- Leads seed from an opening in a drone's deck down into a bin that hangs beneath it.
- Datum: the axis of the 35 mm boom, at the bin's middle; x to the right, y aft, z up.
- Bin filler: 52 x 36 mm, corner radius 8, in a 3 mm wall. Its centre is at (0, -81, -34) and its face slopes 22° down toward the front.
- Deck opening: 66 x 112 mm, centred at (-25, -76); the deck's underside is at z = 22. Its hatch has catches that hang 2.6 below that.
- The boom runs just behind, and the neck must stay clear of it.
- The bin hangs by M4 screws. The front one, its head's top at (0, -27, -16), is driven from above through the rear of the deck opening, so the neck must leave that way free.
- Goes on the bin before the bin is hung, and comes off without tools.
- Bare rice must slide through by itself.
- Splash and vibration. 20 a year.

The deck opening lies to the left of the filler and is level, while the filler is tilted, so the neck is a skewed funnel. For 20 a year such a shape is printed, in PA12.

The mouth is 76 x 96 mm inside, centred at (-23, -85). It is wider than the opening, so grain poured at the sides is caught. Toward the boom it stops short: the rear 17 mm of the opening aren't over the funnel, and the operator has to pour toward the front. The rim is at z = 19, which leaves 0.4 mm under the hatch's catches.

The walls run straight from mouth to foot at about 47° or steeper, enough for dry rice to slide. The rear outer corner has only about 40°, and has to be tried with rice. Measured square through, the walls are 1.7 to 4 mm thick at the foot and thin to 0.9 to 1.4 at the rim; the rear outer corner is the thinnest.

The foot has a shoulder that sits on the bin, a spigot that locates in the filler, and two spring arms 17 mm wide that hook under the bin's wall. The neck needs no other support.

The part in CadQuery (millimetres):

```python
"""Left filler neck.

The origin is the filler's centre on the bin's outer face, and z points square out of that face, so it leans 22 degrees forward.
LID_PLACE * result puts the neck in its place from the boom's axis.
"""

import cadquery as cq

CLAMP_SEAT = 22
HANGER_SEAT = 25
BIN_WALL = 3
BIN_TOP = -HANGER_SEAT
LID_ANGLE = 22
LID_START = -60
LID_H = 8
FILL, FILL_AT = (52, 36, 8), 23
FUNNEL_MOUTH, FUNNEL_AT, FUNNEL_TOP = (76, 96, 12), (23, -85), CLAMP_SEAT - 3  # the centre bins' necks, under the deck's front hatches


def pad(size, grow=0):
    """A rectangle (width, depth, corner radius), grown all round."""
    return cq.Sketch().rect(size[0] + 2 * grow, size[1] + 2 * grow).vertices().fillet(size[2] + grow)


def prism(sketch, start, end):
    return cq.Workplane("XY", origin=(0, 0, start)).placeSketch(sketch).extrude(end - start)


LID_PLACE = cq.Location((0, LID_START, BIN_TOP), (1, 0, 0), LID_ANGLE) * cq.Location((0, -FILL_AT, 0))
LID_WALL = 1.5

side = -1

# A funnel from a centre bin's filler up to the deck, whose hatch is its lid
mouth = LID_PLACE.inverse * cq.Location((side * FUNNEL_AT[0], FUNNEL_AT[1], FUNNEL_TOP))


def funnel(at_foot, at_mouth):
    foot = pad(FILL, grow=at_foot).moved(cq.Location((0, 0, LID_H)))
    return cq.Workplane("XY").placeSketch(foot, pad(FUNNEL_MOUTH, grow=at_mouth).moved(mouth)).loft()


# A shoulder that seats on the bin, a spigot that enters the filler, and two arms that snap under the bin's wall
wall, arm_w, x, top = LID_WALL, 17, FILL[0] / 2 - 0.3, LID_H - LID_WALL
arm = [(x - wall, top), (x, top), (x, 0.3 - BIN_WALL), (x + 0.9, -BIN_WALL - 0.6), (x + 0.9, -BIN_WALL - 1.2), (x - 0.3, -BIN_WALL - 3.5), (x - wall, -BIN_WALL - 3.5)]
arm_gap = cq.Workplane("XY", origin=(0, 0, -BIN_WALL)).box(2 * (x + 1), arm_w + 2, top + BIN_WALL, centered=(True, True, False))

result = (
    prism(pad(FILL, grow=2.2), 0, LID_H)
    .union(prism(pad(FILL, grow=-0.3), -BIN_WALL, 0))
    .union(funnel(2.2, 1.4))
    .cut(prism(pad(FILL, grow=-0.3 - wall), -BIN_WALL, LID_H))
    .cut(funnel(-0.3 - wall, 0))
    .cut(arm_gap)
)
for s in (-1, 1):
    result = result.union(
        cq.Workplane("XZ").polyline([(s * a, b) for a, b in arm]).close().extrude(arm_w / 2, both=True)
    )
```
